A small spindle turns the code disc of a motor's encoder. Datum: its front end face, toward the motor; distances run rearward.

- Drive: a coupling tongue 3.85 mm wide, 14.4 mm long and 3 mm high, its middle plane 1 mm off the axis so that it fits one way only. The coupling disc stands 0.35 mm from the datum. A spring leaf presses the tongue sideways with 12 N; torque stays under 80 N mm.
- Two 688 bearings, 8 × 16 × 5 mm, bonded on, at 4.3 to 9.3 mm and 13.3 to 18.3 mm. Their preload of 15 N pushes the inner rings apart; these are 10.6 mm outside.
- Disc hub: 8 mm bore, 2.5 mm deep, starting at 18.3 mm, held by a central M3 screw that reaches 4.8 mm in.
- 4500 rpm; the tongue is greased; no rust near the optics.
- 6,000 a year.

Rust particles would spoil the optics, and plating would alter the bearing seat, so the spindle is stainless. Grade 303 turns freely, and all diameters come from one bar set-up, which keeps them concentric. The slot is milled afterwards.

The head is 15 mm across, which backs the 14.4 mm tongue over nearly its whole length. Its slot is 4 mm wide, 3 mm deep and 1 mm off centre, with chamfered lips to lead the tongue in. The head is 4.3 mm long with its bearing shoulder, so at least 1 mm remains under the slot.

A 10 mm shoulder, 0.3 mm high, meets only the front bearing's inner ring. Behind it one 7.98 mm seat takes both bearings and the hub, with 0.02 mm on diameter for adhesive. It ends 20.8 mm from the front face. The M3 thread is 6.5 mm deep, so the screw tightens before it bottoms.

The model, in CadQuery:

```python
"""Encoder shaft. Its front end face is at z = 0 and z runs toward the motor, so the brief's distances are negative here."""

import cadquery as cq

CHAMFER = 0.5
PITCH = {2.5: 0.45, 3: 0.5, 4: 0.7, 5: 0.8}
FLANGE_T = 10
NECK_L = 7.5
FRAME_L = 101.5
BRACKET_T = 12
COVER_L = 39
TAIL_D = 15
SHAFT_END = -167
SLOT_W = 4
SLOT_DEPTH = 3
COUPLING_T = 2
COUPLING_PLAY = 0.35
TONGUE_OFF = 1
SMALL_BEARING = (8, 16, 5)
SMALL_BEARING_IN = 4
SMALL_BEARING_GAP = 4
BELL_PILOT = 2.5
FRAME_FRONT = -FLANGE_T - NECK_L
FRAME_REAR = FRAME_FRONT - FRAME_L
COVER_FRONT = FRAME_REAR - BRACKET_T
COVER_REAR = COVER_FRONT - COVER_L
ENCODER_SHAFT_AT = SHAFT_END - COUPLING_T - 2 * COUPLING_PLAY
SMALL_BEARING_AT = COVER_REAR - SMALL_BEARING_IN
SPINDLE_L = 2 * SMALL_BEARING[2] + SMALL_BEARING_GAP
CODE_HUB_AT = SMALL_BEARING_AT - SPINDLE_L


def tapped(body, face, size, depth):
    """A blind tapped hole in the middle of a face; the core hole runs three pitches deeper."""
    body = body.faces(face).workplane().hole(size, depth)
    return body.faces(face).workplane().hole(size - PITCH[size], depth + 3 * PITCH[size])


def coupling_slot():
    """A slot with its lead-in, across an end face at z = 0."""
    side = [(SLOT_W / 2 + CHAMFER, 0), (SLOT_W / 2, -CHAMFER), (SLOT_W / 2, -SLOT_DEPTH)]
    points = [*side, *[(-x, z) for x, z in side[::-1]]]
    return cq.Workplane("XZ").polyline(points).close().extrude(TAIL_D, both=True)


HEAD_L = ENCODER_SHAFT_AT - SMALL_BEARING_AT
ENCODER_SHAFT_L = ENCODER_SHAFT_AT - CODE_HUB_AT + BELL_PILOT
RING_SHOULDER_D, CODE_TAP, SMALL_SEAT_D = 10, 6.5, SMALL_BEARING[0] - 0.02
ENCODER_SHAFT = [(TAIL_D / 2 - 0.3, 0), (TAIL_D / 2, -0.3), (TAIL_D / 2, 0.3 - HEAD_L), (RING_SHOULDER_D / 2, 0.3 - HEAD_L), (RING_SHOULDER_D / 2, -HEAD_L),
                 (SMALL_SEAT_D / 2, -HEAD_L), (SMALL_SEAT_D / 2, 0.3 - ENCODER_SHAFT_L), (SMALL_SEAT_D / 2 - 0.3, -ENCODER_SHAFT_L)]

shaft = (
    cq.Workplane("XZ")
    .polyline([(0, 0), *ENCODER_SHAFT, (0, -ENCODER_SHAFT_L)])
    .close()
    .revolve(360, (0, 0, 0), (0, 1, 0))
    .cut(coupling_slot().translate((TONGUE_OFF, 0, 0)))
)
shaft = tapped(shaft, "<Z", 3, CODE_TAP)

result = shaft
```
